The rear tread of a child's brace boot decides where the floor pushes back when the heel lands. If contact lies too far back, the knee folds.

Measured from the line of the leg bars, positive to the rear:
- Contact must end at 42 mm. The boot is bevelled beyond.
- A strap 30 mm wide and 1.5 mm thick crosses under the boot, centred at −82 mm. On the left boot its sewn end lies double under the outer edge, 3.1 mm thick in all. It mustn't carry the foot. A separate tread lies ahead of it.
- The boot's flat underside is 3 mm above the floor. It is 92 mm wide at −66 mm and 65 mm at 42 mm, and its middle line is skewed 3 degrees.
- Its floor has four grooves, 82 × 12 mm, at 15 mm pitch, centred at −5 mm, which the tread has to cover.
- Load 300 N, indoor floors, damp cleaning.

One shape for left and right feet, 60 a year.

Grip and a definite rear edge are what matter here. A flat piece cut from 4 mm rubber sheet gives both, and at 60 a year needs no mould.

The strap sets the thickness. A 3 mm tread would just fill the gap to the floor and leave a single layer of webbing 1.5 mm clear, but the left strap's doubled end would stand 0.1 mm below it and so take load. At 4 mm the tread lifts the boot 1 mm, and leaves the single layer 2.5 mm clear and the doubled end 0.9 mm. The designer of the tread ahead of the strap is asked to make that one 4 mm too, on both boots, so that they stand level. The piece runs from −66 to 42 mm, 108 mm long. The front edge is 1 mm from the strap; the rear edge is straight and stands exactly where the floor's push has to end.

The sides follow the boot's outline 3 mm inside it, so no rubber edge sticks out to catch and peel. That makes it about 86 mm wide in front and 58 mm at the heel, enough to close all four grooves. The corners are rounded to 3 mm for the same reason as the inset.

With both faces flat and plain, the piece turned over is the other foot's.

The model, in build123d:

```python
"""Sole."""

import math
from build123d import *

LEG_Y = 94  # centre of each leg
BOOT = [
    (-154, 3, 71, 3, 45, 2.7, 0.14, 1),
    (-155, 17, 76, 11, 47, 2.7, 0.14, 1),
    (-151, 31, 78, 19, 46.5, 2.6, 0.11, 1),
    (-138, 44, 79, 26, 44.5, 2.4, 0.03, 1),
    (-112, 52, 78, 33, 43, 2.2, -0.04, 1),
    (-79, 57, 76, 42, 42, 2.1, -0.06, 0.95),
    (-51, 63, 72, 53, 40.5, 2.1, -0.05, 0.9),
    (-33, 76, 66, 72, 38.5, 2.1, -0.02, 0.8),
    (-24, 98, 61, 96, 37.5, 2.1, 0, 0.7),
    (-23, 125, 60, 125, 38.5, 2.1, 0, 0.5),
    (-28, 170, 64, 170, 43, 2.2, 0, 0.25),
    (-34, 215, 69, 215, 47, 2.3, 0, 0),
    (-36, 250, 72, 250, 47.5, 2.4, 0, 0),
    (-36, 290, 69, 290, 47.5, 2.4, 0, 0),
]
SOLE_T = 4  # lifts the boot 1 mm, so that the foot strap's doubled end, 3.1 thick, clears the floor
HEEL_X = 42
SPLAY, SPLAY_AT = 0.05, -100  # the foot points inward about this x
STRAP_W = 30
FOOT_STRAP_X = -82
SOLE_INSET = 3


def polar(r, degrees):
    return r * math.cos(math.radians(degrees)), r * math.sin(math.radians(degrees))


def oval(fullness, count):
    """Points round a unit oval, from the rear: fullness 2 is a circle, more is squarer."""
    ways = [polar(1, 360 * k / count) for k in range(count)]
    return [(c / size, s / size) for c, s in ways for size in [(abs(c) ** fullness + abs(s) ** fullness) ** (1 / fullness)]]


def ring(points):
    return Wire([Edge.make_spline(points, periodic=True, parameters=list(range(len(points) + 1)))])


def splay(x, share=1):
    return -share * SPLAY * (x - SPLAY_AT)


def sole(inset):
    """The outline of the left sole, so far inside its edge."""
    x0, _, x1, _, half, fullness, taper, share = BOOT[0]
    return Face(ring([(x := (x0 + x1) / 2 + ((x1 - x0) / 2 - inset) * c, (half * (1 - taper * c) - inset) * s + splay(x, share)) for c, s in oval(fullness, 36)]))


front = FOOT_STRAP_X + STRAP_W / 2 + 1
rear = HEEL_X

with BuildPart() as part:
    with BuildSketch() as outline:
        add(sole(SOLE_INSET))
        with Locations(((front + rear) / 2, 0)):
            Rectangle(rear - front, 2 * LEG_Y, mode=Mode.INTERSECT)
        fillet(outline.vertices(), SOLE_INSET)
    extrude(amount=SOLE_T)

result = part.part
```
